On a belly-landing drone the propeller is held by rubber bands, so that a blade can tip aside when it meets the ground. This piece joins it to the motor's shaft.
- Shaft: 4 mm, with two flats 3.5 mm apart. From the motor's collar 14 mm of it stand free; the flats are centred 7 mm along.
- Propeller: hub 16 mm wide and 9 mm thick, 4 mm bore, and in its front face a hexagon socket, 7 mm across flats and 3.2 mm deep. Forward thrust presses the hub toward the motor.
- Bands of 1.6 mm run over the hub and need two opposite hooks, about 7 mm from the collar.
- 0.2 N m, 9,000 rpm, either way round.
- After tipping, the hub must find its place by itself.
- Outdoors, with dust and wet grass. 1,500 a year.

At 9,000 rpm the seat must run true, so it is turned from 6061 aluminium bar with its bore, and anodised against wet grass. At this volume a lathe needs no tooling, and a moulded thread would creep under clamping.

The body is 14 mm wide and 14 mm long, the free length of the shaft. Two opposite M3 threads, 7 mm along, take screws that press on the shaft's flats. Each has 5 mm of thread. Longer screws stand out at the sides, and their shanks become the hooks for the bands.

On the end face stands a pilot, 2.8 mm long, so it does not bottom in the 3.2 mm socket and the hub sits flat on the shoulder. It is a cone from 9 to 5.6 mm, milled at its foot to a hexagon of 6.8 mm across flats. The cone lets the hub tip off and guides it back; the hexagon drives it with 0.2 mm of play.

A 0.4 mm countersink starts the shaft.

The model, in build123d:

```python
"""Propeller seat."""

from build123d import *

SHAFT_D = 4
SEAT_D = 14
SEAT_LENGTH = 14
SEAT_SCREW = 7
SEAT_CHAMFER = 0.4
HUB_HEXAGON = 7
PILOT, PILOT_TOP, PILOT_LENGTH = 9, 5.6, 2.8  # a cone: the hub tips off it, and slides back onto it
PILOT_FLATS = HUB_HEXAGON - 0.2  # the cone's foot is a hexagon, which drives the hub in that socket

with BuildPart() as seat:
    with BuildSketch():
        Circle(SEAT_D / 2)
    extrude(amount=SEAT_LENGTH)
    chamfer(seat.edges().filter_by(GeomType.CIRCLE), SEAT_CHAMFER)
    with Locations((0, 0, SEAT_LENGTH + PILOT_LENGTH / 2)):
        Cone(PILOT / 2, PILOT_TOP / 2, PILOT_LENGTH)
    with BuildSketch(Plane.XY.offset(SEAT_LENGTH)):
        Circle(SEAT_D / 2)
        RegularPolygon(PILOT_FLATS / 2, 6, major_radius=False, mode=Mode.SUBTRACT)
    extrude(amount=PILOT_LENGTH, mode=Mode.SUBTRACT)
    with Locations(Rot(180, 0, 0)):
        CounterSinkHole(SHAFT_D / 2, SHAFT_D / 2 + SEAT_CHAMFER, counter_sink_angle=90)
    with Locations(Plane.XZ.shift_origin((0, 0, SEAT_SCREW))):
        Cylinder(1.5, SEAT_D, mode=Mode.SUBTRACT)  # M3, from both sides

result = seat.part
```
